On top of a rover's camera mast, a tube of 45 mm outside and 40 mm bore, sits a pan actuator with a 56 mm square base, four M4 threads 9 mm deep on a 44 mm square, and a 12 mm hole through its middle; this part connects the two. The actuator and the cameras above it weigh about 2 kg with their centre 120 mm above the tube's end, and bumps reach 5 g. Several leads come up the tube into the actuator's hole and twist as it pans, so they need room below it. Four lead ends also enter its underside beside the hole, up to 14 mm from the axis. Only one is needed a year.

One piece a year, round, with a plug below and a flange above: I turn it from 6061-T6 bar in two chuckings and drill it on the mill.

The plug is 39.9 mm across and 30 mm long, and is bonded into the tube with 0.05 mm of glue all round. The bump moment is 2 x 9.81 x 5 x 0.12 = 12 N m, which puts about 0.3 MPa of shear on the bond, very little for an epoxy.

The flange is 76 mm across and 5 mm thick. Its four 4.5 mm holes lie 31 mm from the axis, so M4 heads fit underneath, 5 mm clear of the tube. An M4 x 12 then has 7 mm of thread in the actuator. A 32 mm bore right through leaves the leads room to twist, and clears the lead ends beside the actuator's hole by 2 mm. Its lower mouth stands 4 mm inside the tube's wall, where the moving leads would chafe on a sharp corner, so I round it to a 1 mm radius.

The model, in build123d:

```python
"""Mast cap; z runs up from the ground, and the tube's end lies at MAST_TOP."""

from build123d import *

CLEAR = {3: 3.4, 4: 4.5, 5: 5.5, 6: 6.6, 8: 9}
GLUE_GAP = 0.1
LEAD = 0.5  # chamfer on the flange's edges
MAST_D = 45
MAST_WALL = 2.5
MAST_TOP = 1325
MAST_CAP_T = 5
PAN_HOLES = 22
PAN_Z = MAST_TOP + MAST_CAP_T
DOWN = (Align.CENTER, Align.CENTER, Align.MAX)


def grid(xs, ys, z=0):
    return [Pos(x, y, z) for x in xs for y in ys]


def both(v):
    return (-v, v)


def lift(places, h):
    return [p * Pos(0, 0, h) for p in places]


def drill(places, d, depth):
    """Plain holes, from each place along its -z."""
    with Locations(*places):
        Cylinder(d / 2, depth, align=DOWN, mode=Mode.SUBTRACT)


def turned(*points):
    """Half section about z through (diameter, z), with a chamfer as third figure or a radius as fourth."""
    corners, line = [Vector(p[0] / 2, p[1]) for p in points], []
    for k, (p, c) in enumerate(zip(points, corners)):
        line += [c + (corners[n % len(corners)] - c).normalized() * p[2] for n in (k - 1, k + 1)] if len(p) > 2 and p[2] else [c]
    with BuildSketch(Plane.XZ) as section:
        Polygon(*line, align=None)
        for p, c in zip(points, corners):
            if len(p) > 3:
                fillet(section.vertices().sort_by_distance(c)[0], p[3])
    return section.sketch


PAN_SCREWS = grid(both(PAN_HOLES), both(PAN_HOLES))

plug = MAST_D - 2 * MAST_WALL - GLUE_GAP
with BuildPart() as cap:
    # the bore's lower mouth is rounded, for the leads that move in it
    revolve(turned((32, MAST_TOP - 30, 0, 1), (plug, MAST_TOP - 30, 1), (plug, MAST_TOP), (76, MAST_TOP, LEAD), (76, PAN_Z, LEAD), (32, PAN_Z)), Axis.Z)
    drill(lift(PAN_SCREWS, PAN_Z), CLEAR[4], MAST_CAP_T)

result = cap.part
```
